- Trim between a robot's deck and the lidar that rises through it; it hides the gap and the lidar's body.
- Datum: the lidar's axis, with z = 0 at the flat top of its body.
- A rotating-beam cap, 47 mm across, rises from there to z = 48. The ring may cover only the lowest 5 mm of it.
- Four M3 threads in the body's top, 24 mm either side of the axis in both directions. The body is 60 mm square with 4 mm corners.
- The deck has a round hole of at least 101 mm. Its surface lies between 3 and 9 mm below the datum, and it is 2.6 mm thick.
- Deck and lidar are mounted separately and must not touch through the ring.
- Wiped daily. 3,000 a year.

Since deck and lidar must stay independent, the ring is screwed to the lidar only and floats in the deck's hole. At 100 mm across it has at least 0.5 mm of play all round.

It is a moulded PC-ABS cap with a 3 mm web on the lidar's body and a skirt 18 mm deep overall. The skirt ends 15 mm below the datum, under the deck, so all that shows of the gap is the narrow slit that the play leaves. Its wall is about 2.3 mm and tapers to leave the mould. Its inside radius of 47 mm clears the lidar's corners at 41 mm.

The bore is 48.2 mm and leaves the cap 0.6 mm. The web covers only 3 mm of the cap. Four countersunk M3 heads lie flush, so a cloth doesn't catch, and the top edge is rounded to 2 mm.

The part in build123d (millimetres):

```python
"""Lidar ring. z = 0 is its top face, 3 above the datum on the lidar's body."""

import math
from build123d import *

CLEAR = {3: 3.4, 4: 4.5, 5: 5.5, 6: 6.6, 10: 10.5}  # clearance holes by thread size
SUNK_HEAD = 2.24  # diameters, ISO 10642
WALL = 3  # the web on the lidar's body
LIDAR_CAP = 47
RING_D = 100
RING_DEEP = 18
LIDAR_SCREWS = [(x, y) for x in (-24, 24) for y in (-24, 24)]


def contour(points, plane=Plane.XY):
    """A closed wire through (x, y) or (x, y, corner radius)."""
    edges, marks = [], []
    for before, here, after in zip([points[-1], *points], points, [*points[1:], points[0]]):
        p = Vector(*here[:2])
        if len(here) < 3 or not here[2]:
            marks.append((p, None, p))
            continue
        a, b = (Vector(*before[:2]) - p).normalized(), (Vector(*after[:2]) - p).normalized()
        half = math.acos(a.dot(b)) / 2
        reach = here[2] / math.tan(half)
        marks.append((p + a * reach, p + (a + b).normalized() * (here[2] / math.sin(half) - here[2]), p + b * reach))
    for (start, mid, end), following in zip(marks, [*marks[1:], marks[0]]):
        if mid is not None:
            edges.append(Edge.make_three_point_arc(start, mid, end))
        if (following[0] - end).length > 1e-6:
            edges.append(Edge.make_line(end, following[0]))
    return Wire(edges).transform_shape(plane.reverse_transform)


def turned(profile):
    """A solid of revolution about z from (radius, z) or (radius, z, corner radius)."""
    return Solid.revolve(Face(contour(profile, Plane.XZ)), 360, Axis.Z)


def sunk_holes(points, z, depth, way=-1, d=3):
    """Holes for ISO 10642 screws whose heads are flush at z."""
    head, clear = SUNK_HEAD * d / 2, CLEAR[d] / 2
    return [Pos(*p, z) * turned([(0, 0), (head, 0), (clear, way * (head - clear)), (clear, way * depth), (0, way * depth)]) for p in points]


def cut(*shapes):
    add(list(shapes), mode=Mode.SUBTRACT)


with BuildPart() as collar:
    add(turned([(LIDAR_CAP / 2 + 0.6, -WALL), (RING_D / 2 - 2.7, -WALL, 1), (RING_D / 2 - 2.3, -RING_DEEP), (RING_D / 2, -RING_DEEP), (RING_D / 2 - 0.4, 0, 2), (LIDAR_CAP / 2 + 0.7, 0)]))
    cut(*sunk_holes(LIDAR_SCREWS, 0, WALL))

result = collar.part
```
